Bags of 3 kg hang on the end of a garment rack, each on one of these. It is fixed to the outer side of two horizontal steel wires, 5.5 mm thick, with their axes 22 mm apart, and its free end takes a steel ball, 8 mm across with a 4 mm flat, that protects cloth and skin. Straps must drop in easily and not slide off when the rack is rolled; the finish is bright, the rooms are dry, and 120,000 are needed a year.

A single bend in 4 mm S355 wire makes the whole hook, straight off a CNC bender. The wire is as thick as the ball's flat is wide. The hook is chromed with the rail after welding.

The straight shank is 54 mm long. It crosses both rail wires, so they hold the hook's moment as a pair of forces 22 mm apart, and the bow hangs clear below them.

The bow has an 18 mm radius, which leaves 32 mm between its legs for straps. It turns through 165 degrees, not 180, so the 38 mm tip leans out by 15 degrees and opens the mouth. The tip ends about 50 mm above the lowest point of the bow, which keeps a swinging strap in.

A bag in the bow bends the shank by 29.4 N x 18 mm, or 84 MPa. A strap caught at the very tip, 45 mm out, gives 211 MPa, against a yield of 355.

The model, in CadQuery:

```python
"""Hook."""

import math

import cadquery as cq

DEBURR = 0.5  # chamfer on free wire ends
HOOK_D = 4
HOOK_SHANK, HOOK_R, HOOK_ANGLE, HOOK_TIP = 54, 18, 165, 38


def bow_point(angle):
    a = math.radians(180 + angle)
    return (HOOK_R + HOOK_R * math.cos(a), -HOOK_SHANK + HOOK_R * math.sin(a))


def hook_path():
    return (
        cq.Workplane("XZ")
        .moveTo(0, 0)
        .lineTo(0, -HOOK_SHANK)
        .threePointArc(bow_point(HOOK_ANGLE / 2), bow_point(HOOK_ANGLE))
        .polarLine(HOOK_TIP, HOOK_ANGLE - 90)
        .wire()
    )


hook = (
    cq.Workplane("XY")
    .circle(HOOK_D / 2)
    .sweep(hook_path())
    .faces("%PLANE")
    .edges()
    .chamfer(DEBURR)
)

result = hook
```
